The rear end of a welded sheet-steel control cabinet needs closing, away from the operator. The long walls' inner faces are 436.2 mm apart, and the roof's underside is 1,098.1 mm above the deck on which the cabinet stands. Each long wall has a 1.9 mm thick foot folded inward along the deck, reaching to 188 mm from the cabinet's centreline, and these feet run through to the rear face. Two M12 panel sockets for safety devices sit here, 28 mm above the deck, at 135 and 170 mm from the centreline on the door side. The wall carries no load beyond its share of the cabinet's stiffness. Dust should be kept out; 200 are made a year.

With neighbours on all four sides, this wall can stay flat: a 436.2 × 1,098.1 mm panel set between the long walls and under the roof, welded along its sides and top. Folding flanges on it would add bends that the weld makes needless. I use 1.9 mm DC01, laser-cut, and powder-coat it with the finished cabinet.

The long walls' feet would foul its lower corners. Each corner therefore has a notch 5 mm high that runs in to 187 mm from the centreline, 1 mm past the foot's edge. That leaves about 3 mm above the 1.9 mm foot, room for its bend as well, and keeps the gap small. The notch alone doesn't keep dust out, though: it leaves an opening of about 3 × 31 mm at each corner. I have both filled from outside with a bead of neutral-cure silicone, after coating and once the cabinet stands on its deck, so that the bead also closes the 1 mm beside the foot's edge, down to the deck. If the cabinet is ever lifted off, the beads are cut and laid anew.

The two sockets get 12.3 mm holes, cut in the same pass. They need no threads, because the sockets take nuts behind the sheet.

CAD program (build123d, mm):

```python
"""End wall. The deck's top is z = 170, the cabinet's centreline y = 0 with the door side at negative y, and the wall's outer face x = -240."""

from types import SimpleNamespace as Sizes
from build123d import *

DECK = Sizes(x0=-655, x1=605, w=1100, t=4.76, top=170)
CABINET = Sizes(x0=-240, x1=600, w=440, h=1100, slope_x=205, slope_z=260, t=1.9, r=2, lip=32, bolts=(110, 530), pins=-205)
SAFETY_SOCKETS = Sizes(m=12, ys=(-170, -135), up=28)
X = Vector(1, 0, 0)
Y = Vector(0, 1, 0)


def frame(origin, z_dir, x_dir=None):
    return Plane(origin=origin, x_dir=x_dir, z_dir=z_dir).location


CABINET.top = DECK.top + CABINET.h
CABINET.bolt_y = CABINET.w / 2 - CABINET.lip + 9
CABINET.roof = [(CABINET.x0, CABINET.top), (CABINET.x1 - CABINET.slope_x, CABINET.top), (CABINET.x1, CABINET.top - CABINET.slope_z), (CABINET.x1, DECK.top)]
AT_REAR = frame((CABINET.x0, 0, 0), X, Y)
DECK.x = (DECK.x0 + DECK.x1) / 2
CABINET.feet = [(x, k * CABINET.bolt_y) for k in (-1, 1) for x in CABINET.bolts]
CABINET.pilots = [(CABINET.pins, k * CABINET.bolt_y) for k in (-1, 1)]


def cut_outs(place, holes, windows=()):
    """Round holes (diameter, places) and windows (middle, width, height) on a wall."""
    with BuildSketch(Plane(place)) as sketch:
        for d, places in holes:
            with Locations(*places):
                Circle(d / 2)
        for at, w, h in windows:
            with Locations(at):
                RectangleRounded(w, h, 2)
    return sketch.sketch


def foot_notches():
    """Where an end wall passes over the long walls' feet. Sealant fills what stays open, once the cabinet stands on its deck."""
    return [((k * CABINET.w / 2, DECK.top), 2 * CABINET.lip + 2, 10) for k in (-1, 1)]


SAFETY_SOCKETS.spots = [(y, DECK.top + SAFETY_SOCKETS.up) for y in SAFETY_SOCKETS.ys]

c = CABINET
with BuildPart() as wall:
    with BuildSketch(Plane(AT_REAR)):
        with Locations((0, DECK.top)):
            Rectangle(c.w - 2 * c.t, c.h - c.t, align=(Align.CENTER, Align.MIN))
    extrude(amount=c.t)
    extrude(cut_outs(AT_REAR, [(SAFETY_SOCKETS.m + 0.3, SAFETY_SOCKETS.spots)], foot_notches()), c.t, mode=Mode.SUBTRACT)

result = wall.part
```
